A linear module 2,130 mm long is carried above a machine deck by two parallel beams. This is one of them.

Measure y from the rear face of the front post, where the beam starts, and z from the deck.

- The front post is 80 wide and 200 high.
- Two more posts, 80 square, end at z = 120, centred at y = 875 and 1,790.
- Five steel pads, each 80 long, sit on top at z = 200, centred at y = 370, 780, 1,190, 1,600 and 2,010. They bridge both beams, whose centres are 140 apart, and are 220 wide.

The module's carriage rolls above it and puts up to 650 N on one beam. The pads are faced in place and must stay true under that load. Indoor use. Yearly need: 160.

What counts here is stiffness between posts, since the pads above are a machined datum. Closed steel tube gives that cheaply and offers a flat top for the pads to be welded to.

The 80 mm between post top and pad sets the height, and an equal width matches the posts. With 4 mm walls, 650 N halfway along the 915 mm between the rear posts bends it 650 x 915³ / (48 x 210,000 x 1.11 x 10⁶) = 0.04 mm.

The length is 2,050 mm, which ends flush with the last pad. That leaves 220 mm standing out beyond the rear post.

The piece is sawn square from S235 tube and has no holes. The front post closes one end, but the rear end stays open, so welding gas escapes without a vent.

CAD program (build123d, mm):

```python
"""Trestle beam."""

from build123d import *

FRAME_WALL = 4
SHUTTLE_L = 2130
TRESTLE_W = 80
UP = (0, 0, 1)
RIGHT = (1, 0, 0)
BACK = (0, 1, 0)
UNDER = (Align.CENTER, Align.CENTER, Align.MAX)


def facing(point, way):
    return Plane(point, z_dir=way).location


def holes(d, points, way, depth, mouth=0):
    """Holes in a face that looks along way; mouth is the diameter of a 90 degree chamfer or countersink. d may be the two together."""
    d, mouth = d if isinstance(d, tuple) else (d, mouth)
    with Locations([facing(point, way) for point in points]):
        Cylinder(d / 2, depth, align=UNDER, mode=Mode.SUBTRACT)
        if mouth:
            Cone(d / 2, mouth / 2, (mouth - d) / 2, align=UNDER, mode=Mode.SUBTRACT)


def along_x(section, xs, mode=Mode.ADD):
    extrude(Plane.YZ.offset(xs[0]) * section, xs[1] - xs[0], dir=RIGHT, mode=mode)


def along_y(section, ys, mode=Mode.ADD):
    extrude(Plane.XZ.offset(-ys[0]) * section, ys[1] - ys[0], dir=BACK, mode=mode)


def along_z(section, zs, mode=Mode.ADD):
    extrude(Plane.XY.offset(zs[0]) * section, zs[1] - zs[0], dir=UP, mode=mode)


def tube(size, axis, wall, *drillings):
    """EN 10219 tube about the origin, of that size in x, y and z. Each drilling goes through one wall: (diameter, way, spots on that face)."""
    k = "xyz".index(axis)
    across = [size[i] for i in range(3) if i != k]
    with BuildPart() as piece:
        with BuildSketch(mode=Mode.PRIVATE) as section:
            RectangleRounded(*across, 2 * wall)
            RectangleRounded(across[0] - 2 * wall, across[1] - 2 * wall, wall, mode=Mode.SUBTRACT)
        (along_x, along_y, along_z)[k](section.sketch, (-size[k] / 2, size[k] / 2))
        for d, way, spots in drillings:
            face = Vector(*(w * s / 2 for w, s in zip(way, size)))
            holes(d, [face + Vector(*(spot if isinstance(spot, tuple) else [spot * (i == k) for i in range(3)])) for spot in spots], way, wall + 1)
    return piece.part


result = tube((TRESTLE_W, SHUTTLE_L - TRESTLE_W, TRESTLE_W), 'y', FRAME_WALL)
```
